This is the power button on top of a small camera drone, 100,000 a year, pressed by a finger and held for a second or two to stop the rotors. With the datum on top of the tactile switch's stem (3.4 N, 0.25 mm travel) and y toward the tail, a fixed plate above has its underside at z 1.0, an 11.3 mm round opening on the switch's axis, and two pegs at x ±4, y -15.6, which taper from 1.5 mm at the plate to 1.2 mm at z 0; the drone's outer skin is at z 3.7 and the circuit board at z -1.5. The plate's height may vary by 0.2 mm or so between drones, and that must never hold the switch down; nor may the button fall out or rattle loose.

The button must move 0.25 mm, stay centred and tolerate a plate that sits a little low. I let it hang on its own springs, moulded in one piece with it in ABS.

Two arms, 1.4 mm wide and 1 mm thick, run to eyes that are cemented on the pegs. About 8.6 mm of each arm is free to bend. With E = 2300 MPa and I = 0.233 mm⁴ for the pair, the rate at the button's centre is 3EI/(13.7³ - 5.1³) = 0.66 N/mm. Full travel therefore adds under 0.2 N to the switch's 3.4 N.

The body is 10.9 mm across, 0.2 mm clear of the opening all round, and ends flush with the skin. It is hollow, with a 0.9 mm skirt, and a central post 1.8 mm thick touches the stem.

A 12.9 mm flange keeps the button in. It lies 0.3 mm below the plate, so a low plate takes up this gap, with only the arms' light push on the switch, before it bears on the flange. The button tilts as its arms bend, though, and the flange's tail edge rises about 1.7 times as far as the post, so that edge already meets a plate that sits 0.18 mm low. At 0.2 mm low the stem is then pressed in by about 0.02 mm of its 0.25 mm, which doesn't hold the switch down.

The part in CadQuery (millimetres):

```python
"""Button. Touches the switch's stem at z = 0. Its eyes are cemented on the pegs of the plate above, which centre it in the opening; its flange stops under the plate."""

import cadquery as cq

THIN = 0.9
CREASE = 14.8
NOSE = (-32, -29.6, -26.8)
ROOF = [(0, NOSE[0], 30, 28.6, 4.4), (CREASE, NOSE[1], 29, 27.7, 4), (19, -26.2, 25.9, 25.4, 2.4)]
RING_Y = 13
RING_ID = 11.3
GUIDE_Z = 27.2
PEG_X, PEG_Y, PEG_D, EYE_D, BUTTON_ARM_W, BUTTON_ARM_T = 4, -2.6, 1.5, 3.8, 1.4, 1  # the button hangs from the plate's pegs on two spring arms
BOARD_T = 0.8
FLIGHT_Z = 23.9
FLIGHT_TOP = FLIGHT_Z + BOARD_T
SWITCH_H = 1.5
BUTTON_LIFT = 0.3
BUTTON_Z = FLIGHT_TOP + SWITCH_H

r, flange, top = RING_ID / 2 - 0.2, GUIDE_Z - BUTTON_LIFT - BUTTON_Z, ROOF[0][2] - 0.1 - BUTTON_Z
dome = ((r - 0.3) ** 2 + 0.2 ** 2) / (2 * 0.2)  # radius of the domed top
pegs = [(side * PEG_X, PEG_Y - RING_Y) for side in (-1, 1)]

button = (
    cq.Workplane("XZ")
    .polyline([(0, top), (0, 0), (0.9, 0), (0.95, top - 1.1), (r - 1, top - 1.2), (r - THIN, flange - THIN), (r + 1, flange - THIN), (r + 1, flange),
               (r, flange), (r - 0.03, top - 0.45), (r - 0.3, top - 0.2)])
    .radiusArc((0, top), -dome)
    .close()
    .revolve(360, (0, 0, 0), (0, 1, 0))
)

base = cq.Workplane("XY", origin=(0, 0, flange - THIN))
arms = base.pushPoints(pegs).box(BUTTON_ARM_W, -4.6 - (PEG_Y - RING_Y), BUTTON_ARM_T, centered=(True, False, False))
eyes = base.pushPoints(pegs).circle(EYE_D / 2).extrude(THIN + BUTTON_LIFT)
holes = base.pushPoints(pegs).circle(PEG_D / 2 + 0.05).extrude(2)

result = button.union(arms).union(eyes).cut(holes)
```
